Drips from above must not fall on the flat tops of four battery packs where they stand out of a robot's box, and this hood is to keep them off. Seen from the upright wall above the box (its face is x 0, the box's top is z 0, the robot's centre is y 0), the packs slide out forwards to x 79; their flat tops are at z -13 and end at x 37, where the noses round off, and they reach y -231 on one side and, with a latch, y 236 on the other. The wall offers M4 threads at y ±110, z 17, a camera whose underside is at z 23.5 in the middle, and a scanner holder from y -136 outwards; the scanner's lower end hangs at z 4 above x 42, y -212. Nothing loads the hood but a hand; 50 are needed a year.

The room is a slot: packs below z -13, a scanner above z 4. A 2 mm sheet, from z 0 to 2 in the middle and 3 mm lower at the sides, leaves 13 mm over the inner packs, 10 mm over the outer ones and 5 mm under the scanner. DC01 folds easily and is powder coated against the damp; laser and press brake need no tool for 50 a year.

The fixing flange is 23 mm high, which ends it 0.5 mm under the camera, and 260 mm wide, which ends it 6 mm short of the scanner holder. Two 4.8 mm holes take its screws.

The roof is 512 mm wide, past packs and latch on both sides, and reaches x 52, so the packs' noses stay free for a hand. A lip hangs down 13 mm along each side; it stiffens the sheet and sheds water outside the packs.

The box's top ends at x 1, and the box's side cover slides forwards over it to x 4 when it comes off, with its underside at z 0.2. A flat roof that starts at x 6 clears the cover, but leaves a slot of 5 mm over the flat tops of the two outer packs, and drips fall through it. So the roof steps down 3 mm on each side, by two shallow bends at y 132 and 145, and runs back to x 1.5, where the cover passes 1.2 mm above it. The hood can still be lowered on to the box together with the wall. A bead of the sealant that beds the wall then fills the last 0.5 mm, no higher than the box's top, so that the cover slides over it. Whoever takes the hood off renews the bead.

Two kinds of cut stay open, and neither lies over a pack. One, 2 mm wide, leaves the flange's bend free at each end, between an inner and an outer pack. The other takes the rear corners off outside y 245, where the cover's side slides forwards.

CAD program (FreeCAD, mm):

```python
"""Battery hood. Here x runs from the robot's centre, so the wall's face lies at x 333 (NECK_X); y and z are as in the text above."""

import math

import FreeCAD as App
import Part
from FreeCAD import Vector

THIN = 1
SKIN = 1.5
SHEET = 2
FRAME = 3
BEND_R = {THIN: 1, SKIN: 1.5, SHEET: 2, FRAME: 4}  # inside bend radius for each thickness
CLEAR = {3: 3.4, 4: 4.8, 5: 5.8, 6: 7, 8: 9}  # clearance holes, ISO 273; coarse from M4 to M6, for folded and welded work
LEAD_IN = 0.5
BOX_X, BOX_Y = 334, 256
HOOD_X, HOOD_LIP, HOOD_FLANGE_Y, HOOD_FLANGE_H, HOOD_SCREW = 385, 16, 130, 23, (110, 17)
HOOD_DROP, HOOD_STEP, HOOD_REAR_Y = 3, (132, 145), 245  # the roof's sides lie lower and run back to the box's top, under the sliding side cover
NECK_X = 333
AHEAD = Vector(1, 0, 0)
FRONT = Vector(0, -1, 0)  # normal of the sections in x and z
SIGNS = (1, -1)


def holes(places, d, way, reach=8):
    """Holes that run this far to both sides of each place."""
    return [Part.makeCylinder(d / 2, 2 * reach, p - way * reach, way) for p in places]


def inset(points, t, normal):
    """The line that runs t to the left of a line, seen against the normal."""
    left = [normal.cross(b - a).normalize() for a, b in zip(points, points[1:])]
    return [p + (a + b) * (t / (1 + a.dot(b))) for p, a, b in zip(points, left[:1] + left, left + left[-1:])]


def rounded(points, radii):
    """Face with a closed outline whose corners have these radii; 0 leaves a corner sharp."""
    stops = []
    for k, (p, r) in enumerate(zip(points, radii)):
        if not r:
            stops.append((p, p, p))
            continue
        back = (points[k - 1] - p).normalize()
        ahead = (points[(k + 1) % len(points)] - p).normalize()
        half = back.getAngle(ahead) / 2
        run = r / math.tan(half)
        middle = p + (back + ahead).normalize() * (r / math.sin(half) - r)
        stops.append((p + back * run, middle, p + ahead * run))
    edges = []
    for k, (first, middle, last) in enumerate(stops):
        edges.append(Part.LineSegment(stops[k - 1][2], first).toShape())
        if radii[k]:
            edges.append(Part.Arc(first, middle, last).toShape())
    return Part.Face(Part.Wire(edges))


def bent(points, t, normal):
    """Section of a folded sheet: the points run along one face, and the metal lies to their left."""
    back = inset(points, t, normal)
    radii, back_radii = [0], [0]
    for a, b, c in zip(points, points[1:], points[2:]):
        inner, outer = BEND_R[t], BEND_R[t] + t
        left_turn = (b - a).cross(c - b).dot(normal) > 0
        radii.append(outer if left_turn else inner)
        back_radii.append(inner if left_turn else outer)
    radii.append(0)
    back_radii.append(0)
    return rounded(points + back[::-1], radii + back_radii[::-1])


def fold(points, t, normal, half):
    """A folded sheet that runs half to each side of the plane of its section."""
    section = bent(points, t, normal)
    return section.translated(normal * -half).extrude(normal * (2 * half))


def mirrored(points):
    """Half an outline, and its other half across the plane y = 0."""
    return [*points, *[Vector(p.x, -p.y, p.z) for p in points[::-1]]]


HOOD_SCREWS = [Vector(NECK_X + SHEET, s * HOOD_SCREW[0], HOOD_SCREW[1]) for s in SIGNS]

start, rear, low = NECK_X + 3 * SHEET, BOX_X + LEAD_IN, SHEET - HOOD_DROP  # sealant fills the joint between the box's top and the rear edge
middle_x = (rear + HOOD_X) / 2
roof_line = [(BOX_Y, SHEET - HOOD_LIP), (BOX_Y, low), (HOOD_STEP[1], low), (HOOD_STEP[0], SHEET)]
hood = fold(mirrored([Vector(middle_x, y, z) for y, z in roof_line]), SHEET, AHEAD, (HOOD_X - rear) / 2)

corner = 2 * (BOX_Y - HOOD_REAR_Y)
for y, wide in ((0, 2 * HOOD_STEP[0]), (BOX_Y, corner), (-BOX_Y, corner)):  # room for the flange's bend, and for the side cover's side
    hood = hood.cut(Part.makeBox(start - NECK_X, wide, 4 * HOOD_LIP, Vector(NECK_X, y - wide / 2, -2 * HOOD_LIP)))

flange = fold([Vector(NECK_X, 0, HOOD_FLANGE_H), Vector(NECK_X, 0, 0), Vector(HOOD_X, 0, 0)], SHEET, FRONT, HOOD_FLANGE_Y)
hood = hood.fuse(flange).removeSplitter()
for hole in holes(HOOD_SCREWS, CLEAR[4], AHEAD):
    hood = hood.cut(hole)

result = hood
Part.show(result)
```
